Behind a robot's elbow housing a motor stands out and needs a rigid cover that seals to IP65 and takes knocks. The housing's flat rear face lies 52 mm behind the elbow's axis. It is 92 mm wide and reaches from 57 mm below the axis to 62 mm above it, with its upper corners cut by about 13 mm. Four M4 threads stand 39 mm to either side, 47.5 mm below the axis and 30 mm above it. A gasket, 1.2 mm thick when fitted, lies between. The motor's tail, 26 mm across and centred 26 mm below the axis, ends 22 mm behind the face. As the elbow turns, the upper arm passes 102 mm from the axis; stay 3 mm clear of it. 300 covers a year are wanted.

A bent sheet box would dent and need sealed corners, so I cast the cover in A356. Sand casting suits 300 a year. The cover carries no load, so it is left without heat treatment.

It is a domed shell, 27 mm high and 92 × 115 mm at the rim, with walls of 3.7 to 6 mm, thickest at the two upper corners. The room inside is 23.3 mm high; with the gasket that leaves 2.5 mm behind the motor's tail. The sides curve inward all the way up, which also lets the pattern leave the sand. The top slopes most. The rounded lower edge stays about 93 mm from the elbow's axis, inside the 99 mm allowed.

Four inner bosses, 14.5 mm wide, carry the screws down to the gasket. Their heads sit 7 mm above the rim in open scallops, 8 mm wide, which are milled from above. The rim is milled flat; the dome stays as cast under its paint.

CAD program (CadQuery, mm):

```python
"""Elbow cover. Z = 0 is its rim, 1.2 mm behind the housing's face, and Z points backward; X points up from the height of the elbow's axis."""

import math
import cadquery as cq

STOCK = 3  # machining stock on castings
DRAFT = math.tan(math.radians(1.2))
CLEAR = {3: 3.4, 4: 4.5, 5: 5.5, 6: 6.6, 8: 9}


def polar(r, angle, x=0, y=0):
    return x + r * math.cos(math.radians(angle)), y + r * math.sin(math.radians(angle))


OCTAGON_WIDE = 46
ELBOW_UNDER = -57
ELBOW_COVER_SCREWS = [(-47.5, -39, -90), (-47.5, 39, 90), (30, -39, -90), (30, 39, 90)]
ELBOW_CROWN = [(0, 0, 0), (7, 0.4, 5), (14, 1.2, 11), (20, 3, 18), (25, 6.5, 26), (27, 11, 31)]  # height, inset, more inset at the top
ELBOW_HOLLOW = [(0, 3.7, 1), (7, 4.2, 8), (13, 5, 13.5), (18, 6.6, 19.5), (22, 9.6, 27), (23.3, 13, 32)]
ELBOW_SCALLOP = (8, 7)  # width, seat height


def elbow_cover_outline(z, inset=0, drop=0):
    """The rounded outline at height z, as a wire."""
    under, top, wide = ELBOW_UNDER + inset, 58 - inset - drop, OCTAGON_WIDE - inset
    r = 10 - inset / 2
    t = r * math.tan(math.radians(22.5))  # from a blunt corner to the start of its arc
    corners = [  # centre of the arc, first and last angle
        (under + r, -wide + r, 180, 270),
        (top - 14 - t, -wide + r, 270, 315),
        (top - r, -wide + 14 + t, 315, 360),
        (top - r, wide - 14 - t, 0, 45),
        (top - 14 - t, wide - r, 45, 90),
        (under + r, wide - r, 90, 180),
    ]
    arcs = [[polar(r, angle, x, y) for angle in (a, (a + b) / 2, b)] for x, y, a, b in corners]
    path = cq.Workplane("XY", origin=(0, 0, z)).moveTo(*arcs[0][0]).threePointArc(*arcs[0][1:])
    for start, middle, end in arcs[1:]:
        path = path.lineTo(*start).threePointArc(middle, end)
    return path.close().val()


def through(rows):
    """A smooth loft through the rows, with stock under the rim."""
    _, inset, drop = rows[0]
    sections = [(-STOCK, inset - 0.15, drop), *rows[1:]]
    return cq.Workplane(obj=cq.Solid.makeLoft([elbow_cover_outline(*row) for row in sections], False))


screws = [(x, y) for x, y, _ in ELBOW_COVER_SCREWS]

# The room of the shell, with a boss for each screw
room = through(ELBOW_HOLLOW)
boss, root, tip = 14.5, ELBOW_CROWN[-1][0], -STOCK - 1
for x, y in screws:
    room = room.cut(
        cq.Workplane(
            obj=cq.Solid.makeCone(boss / 2, boss / 2 + 2 * DRAFT * (root - tip), root - tip, cq.Vector(x, y, tip))
        )
    )

# The open seats of the cover's screws
wide, seat = ELBOW_SCALLOP
scallops = (
    cq.Workplane("XY", origin=(0, 0, seat))
    .pushPoints([polar(7, angle, x, y) for x, y, angle in ELBOW_COVER_SCREWS])
    .slot2D(14 + wide, wide, 90)
    .extrude(40 - seat)
)
holes = cq.Workplane("XY").pushPoints(screws).circle(CLEAR[4] / 2).extrude(seat)
stock = cq.Workplane("XY").rect(200, 200).extrude(-2 * STOCK)

result = through(ELBOW_CROWN).cut(room).cut(stock).cut(scallops).cut(holes)
```
